This is the upper shell of a child's infrared handset. Take the middle of the seam as origin, with y toward the lamp end and heights above the seam, in mm. The back shell is 49 x 100 there, with corners of 11 radius. It carries the other half of a round stub aerial on x -13.5, which tapers from 9 across at the wall to 7.6 at its end, at y 57.5. Lips on it, at y -24 and 2, rise 2 mm with outer faces at x ±22.8, and 2.2 mm screws rise 6.6 mm through it at x ±17.6, y -38 and 39.5.

A rubber key mat must be held down at height 7.6. Its keys rise to 12: four fan-shaped ones between radii 4.8 and 12.6 round y 29.2, 4.4 apart, and two of 9.4 x 5 at x ±6.7, y 11.8. A trim plate, 39 x 41 x 1.1, with corners of 8 radius, is glued round them, centred at y 24.4, with a small gate stub below at y 6.5. A 3 mm lamp lies on the seam at x -13.5, its 3.8 mm flange from y 52.3 to 53.3. It will be dropped often; 60,000 a year.

The shell has to clamp a mat, guide six keys and grip a lamp, all from one opening, so I mould it in ABS and part it at the seam. Side walls are 1.6 mm, which brings their inner faces against the back shell's lips. The sides lean in by about 7 degrees and the top edge is bevelled, so it leaves the mould easily and suits a small hand.

The ceiling lies at 7.6 mm and presses on the mat. Round the keys the top rises to a pad at 10.5 mm, with a recess 1.1 mm deep that sets the trim plate flush; 1.8 mm of wall stays below it. A small pocket takes the plate's gate stub. Key holes have 0.25 mm of room all round.

Half of a stub aerial is moulded on, with a groove 1.1 mm wide that traps the lamp's flange. Four bosses have blind holes 7.2 mm deep, so no screw shows.

The part in FreeCAD (millimetres):

```python
"""Handset front. z = 0 is the outside of the back shell; the seam lies at z = 10.5."""

import math
import FreeCAD as App
import Part
from FreeCAD import Vector

DRAFT, LEAST_DRAFT = 0.7, 0.55
BOSS_D = 4.8  # for 2.2 mm tapping screws
PILOT_D = 1.75
WELL_FLOOR = 1.4
LONG_SCREW = 8
TIP_ROOM = 0.6
GATE_POCKET = 0.6  # room for the stub of a gate
HANDSET, HANDSET_CORNER, HANDSET_SPLIT, HANDSET_TOP, HANDSET_LEAN, HANDSET_WALL = (49, 100), 11, 10.5, 19.5, 1.3, 1.6
BEVEL_Z, BEVEL_SLOPE = 16.5, 0.8  # round the edge of the front
PAD, PAD_Y, PAD_TOP, PAD_DRAFT = (43.6, 45.6), 24.4, 21, 25
SURROUND, SURROUND_CORNER, SURROUND_T, SURROUND_GATE = (39, 41), 8, 1.1, (0, 6.5)
ARROWS_Y, ARROWS_R, ARROWS_GAP = 29.2, (4.8, 12.6), 4.4
MODE_KEY = (9.4, 5)
MODE_KEY_AT = (6.7, 11.8)
KEY_PLAY = 0.25
AERIAL_X, AERIAL_D, AERIAL_END = -13.5, (9.4, 7.6), 57.5
HANDSET_SCREWS = [(x, y) for x in (-17.6, 17.6) for y in (-38, 39.5)]
MAT_Z = 17.2
MAT_T = 0.9
EMITTER_Y = 52.3


def both(x, *rest):
    return [(-x, *rest), (x, *rest)]


def lean(height, draft=DRAFT):
    return abs(height) * math.tan(math.radians(draft))


def rounded_rectangle(us, vs, z, radius):
    """A closed wire at height z."""
    left, right = us[0] + radius, us[1] - radius
    low, high = vs[0] + radius, vs[1] - radius
    corners = []
    for x, y, start in ((right, high, 0), (left, high, 90), (left, low, 180), (right, low, 270)):
        angles = [math.radians(start + turn) for turn in (0, 45, 90)]
        corners.append([Vector(x + radius * math.cos(a), y + radius * math.sin(a), z) for a in angles])
    edges = []
    for corner, following in zip(corners, corners[1:] + corners[:1]):
        edges.append(Part.Arc(*corner).toShape())
        edges.append(Part.LineSegment(corner[2], following[0]).toShape())
    return Part.Wire(edges)


def rounds(z, places, d, height, draft=0):
    """Bosses or holes of diameter d at height z. Draft narrows them away from it."""
    way = Vector(0, 0, math.copysign(1, height))
    far = d / 2 - abs(height) * math.tan(math.radians(draft))
    if draft:
        return [Part.makeCone(d / 2, far, abs(height), Vector(x, y, z), way) for x, y in places]
    return [Part.makeCylinder(d / 2, abs(height), Vector(x, y, z), way) for x, y in places]


def lead_in(z, places, d, way, size=0.3):
    """A chamfer at the mouth of holes that run along way."""
    return rounds(z, places, d + 2 * size, math.copysign(size + 0.1, way), 45)


def screw_bosses(shape, places, top, root, grip):
    """Feature: bosses from root to top, with pilot holes for a screw that enters by grip."""
    depth = math.copysign(grip + TIP_ROOM, root - top)
    shape = shape.fuse(rounds(top, places, BOSS_D - 0.4, root - top, -DRAFT)).removeSplitter()
    shape = shape.cut(rounds(top, places, PILOT_D, depth, LEAST_DRAFT))
    return shape.cut(lead_in(top, places, PILOT_D, depth))


MODE_KEYS = both(*MODE_KEY_AT)
HANDSET_CEILING = MAT_Z + MAT_T


def handset_body(z, inset):
    """Half of the handset, from the seam to z, inset from its skin. The front's edge is bevelled."""
    knee = min(z, BEVEL_Z - inset / 3)
    leaning = inset + HANDSET_LEAN * abs(knee - HANDSET_SPLIT) / HANDSET_SPLIT
    rows = [(HANDSET_SPLIT, inset), (knee, leaning), (z, leaning + (z - knee) * BEVEL_SLOPE)]
    sections = []
    for height, less in rows:
        x, y = HANDSET[0] / 2 - less, HANDSET[1] / 2 - less
        sections.append(rounded_rectangle((-x, x), (-y, y), height, HANDSET_CORNER - less))
    return Part.makeLoft(sections, True, True)


def half_turned(wire):
    """The upper half of a body turned about the aerial's axis."""
    half = Part.Face(wire).revolve(Vector(0, 0, 0), Vector(0, -1, 0), 180)
    return half.translated(Vector(AERIAL_X, 0, HANDSET_SPLIT))


AERIAL_START = HANDSET[1] / 2 - 2.4


def aerial(rounding=2):
    """Half of the stub aerial."""
    root, tip = AERIAL_D[0] / 2, AERIAL_D[1] / 2
    slant = math.atan2(root - tip, AERIAL_END - AERIAL_START)
    reach = rounding / math.tan((math.pi / 2 + slant) / 2)
    corner = Vector(tip, AERIAL_END, 0)
    centre = Vector(tip - reach, AERIAL_END - rounding, 0)
    side = corner + Vector(math.sin(slant), -math.cos(slant), 0) * reach
    middle = centre + (corner - centre).normalize() * rounding
    end = Vector(tip - reach, AERIAL_END, 0)
    straight = Part.makePolygon([end, Vector(0, AERIAL_END, 0), Vector(0, AERIAL_START, 0), Vector(root, AERIAL_START, 0), side])
    return half_turned(Part.Wire(straight.Edges + [Part.Arc(side, middle, end).toShape()]))


def emitter_room():
    """Half of the room for the infrared emitter in the aerial."""
    # a 3 mm lamp is held by its flange
    points = [(0, AERIAL_START - 3), (2.9, AERIAL_START - 3), (2.9, EMITTER_Y - 1.2), (1.6, EMITTER_Y - 1.2), (1.6, EMITTER_Y - 0.05), (1.95, EMITTER_Y - 0.05), (1.95, EMITTER_Y + 1.05),
              (1.55, EMITTER_Y + 1.05), (1.55, AERIAL_END + 1), (0, AERIAL_END + 1)]
    return half_turned(Part.makePolygon([Vector(x, y, 0) for x, y in points + points[:1]]))


def key_openings(grow, z, height):
    base = Vector(0, 0, z)
    length, gap = 4 * ARROWS_R[1], ARROWS_GAP - 2 * grow
    arrows = Part.makeCylinder(ARROWS_R[1] + grow, height, base).cut([
        Part.makeCylinder(ARROWS_R[0] - grow, height, base),
        Part.makeBox(length, gap, height, Vector(-length / 2, -gap / 2, z)),
        Part.makeBox(gap, length, height, Vector(-gap / 2, -length / 2, z)),
    ])
    upright = [e for e in arrows.Edges if e.BoundBox.ZLength > height / 2]
    arrows = arrows.makeFillet(1.2 + grow, upright)
    arrows.rotate(Vector(0, 0, 0), Vector(0, 0, 1), 45)
    arrows.translate(Vector(0, ARROWS_Y, 0))
    openings = list(arrows.Solids)
    u, v = MODE_KEY[0] / 2 + grow, MODE_KEY[1] / 2 + grow
    for x, y in MODE_KEYS:
        outline = rounded_rectangle((x - u, x + u), (y - v, y + v), z, 1.2 + grow)
        openings.append(Part.Face(outline).extrude(Vector(0, 0, height)))
    return openings


def about_pad(size, less=0):
    return (less - size[0] / 2, size[0] / 2 - less), (PAD_Y + less - size[1] / 2, PAD_Y + size[1] / 2 - less)


front = handset_body(HANDSET_TOP, 0)
front = front.makeFillet(1.4, [e for e in front.Edges if e.CenterOfMass.z > HANDSET_TOP - 0.01])

foot = lean(HANDSET_TOP - BEVEL_Z, PAD_DRAFT)
head = lean(PAD_TOP - HANDSET_TOP, PAD_DRAFT)
pad = Part.makeLoft([
    rounded_rectangle(*about_pad(PAD, -foot), BEVEL_Z, SURROUND_CORNER + 2 + foot),
    rounded_rectangle(*about_pad(PAD, head), PAD_TOP, SURROUND_CORNER + 2 - head),
], True, True)
front = front.fuse(pad).removeSplitter()

surround = Part.Face(rounded_rectangle(*about_pad(SURROUND, -0.1), PAD_TOP, SURROUND_CORNER + 0.1))
front = front.cut(surround.extrude(Vector(0, 0, -SURROUND_T)))
front = front.cut(rounds(PAD_TOP - SURROUND_T, [SURROUND_GATE], 2.5, -GATE_POCKET))

front = front.fuse(aerial()).removeSplitter()
front = front.cut(handset_body(HANDSET_CEILING, HANDSET_WALL))
front = front.cut(emitter_room())
front = front.cut(key_openings(KEY_PLAY, HANDSET_CEILING, PAD_TOP - HANDSET_CEILING))
front = screw_bosses(front, HANDSET_SCREWS, HANDSET_SPLIT, HANDSET_CEILING, LONG_SCREW - WELL_FLOOR)

result = front.removeSplitter()
Part.show(result)
```
